A plastic robot wheel is held on its motor shaft by one screw, and this insert takes the screw's pull inside the wheel. Put the datum on the shaft's end face, looking outward.

The shaft is 5.4 mm plastic with a 1.6 mm hole, 7 mm deep, in its end. The screw is a 2 x 8 mm tapping screw with a head 3.8 mm across, and it must clamp the insert onto the shaft's end. A screwdriver reaches it from the wheel's outer side, 25 mm out.

The wheel's moulded boss surrounds the insert. It is 12.3 mm across at the datum and must keep at least 1.5 mm of wall. Drive torque goes through the wheel's own socket. A child's tug along the axle is 70 N. We need 2,000 a year.

The screw must clamp on something that does not creep, so the insert is metal: aluminium 6061-T6, turned from 9 mm drawn bar in one set-up. The outside stays as drawn, since the wheel is moulded over it. The boss keeps about 1.65 mm of wall.

The bush is 25 mm long. A 5.5 mm bore passes the screw's head and the driver, and ends in a 1.5 mm floor with a 2.4 mm hole. The screw then enters the shaft by 6.5 mm and does not reach the bottom of its 7 mm hole.

Two grooves, 2 mm wide and 0.5 mm deep, key the bush against the tug. Their shoulders offer 2 x 13.3 mm², so 70 N puts 2.6 MPa on the plastic. The floor sees about 4 MPa in shear round the head. A 0.3 mm chamfer opens the bore's mouth.

CAD program (build123d, mm):

```python
"""Hub bush."""

from build123d import *

SHAFT_OUT = 9
WHEEL_OUT = 13.5  # from the gearbox to the tyre's inner edge
BOSS_TOP = 20.5
SHAFT_END_Z = SHAFT_OUT - WHEEL_OUT
BUSH_D, BUSH_BORE, BUSH_CHAMFER = 9, 5.5, 0.3
BUSH_L = BOSS_TOP - SHAFT_END_Z
BUSH_FLOOR, BUSH_HOLE = 1.5, 2.4  # the wheel's screw draws this floor onto the shaft's end
BUSH_GROOVES, GROOVE_W, GROOVE_D = (5, 17), 2, 8  # key it in the hub
UP = (Align.CENTER, Align.CENTER, Align.MIN)


def bush_outside():
    """The bush before it is drilled; z = 0 lies on the shaft's end."""
    with BuildPart() as blank:
        Cylinder(BUSH_D / 2, BUSH_L, align=UP)
        for z in BUSH_GROOVES:
            with BuildSketch(Plane.XY.offset(z)):
                Circle(BUSH_D / 2)
                Circle(GROOVE_D / 2, mode=Mode.SUBTRACT)
            extrude(amount=GROOVE_W, mode=Mode.SUBTRACT)
    return blank.part


blank = bush_outside()
with BuildPart() as bush:
    add(blank)
    with Locations((0, 0, BUSH_L)):
        CounterBoreHole(BUSH_HOLE / 2, BUSH_BORE / 2, BUSH_L - BUSH_FLOOR)
    chamfer(bush.faces().sort_by(Axis.Z)[-1].inner_wires()[0].edges(), BUSH_CHAMFER)

result = bush.part
```
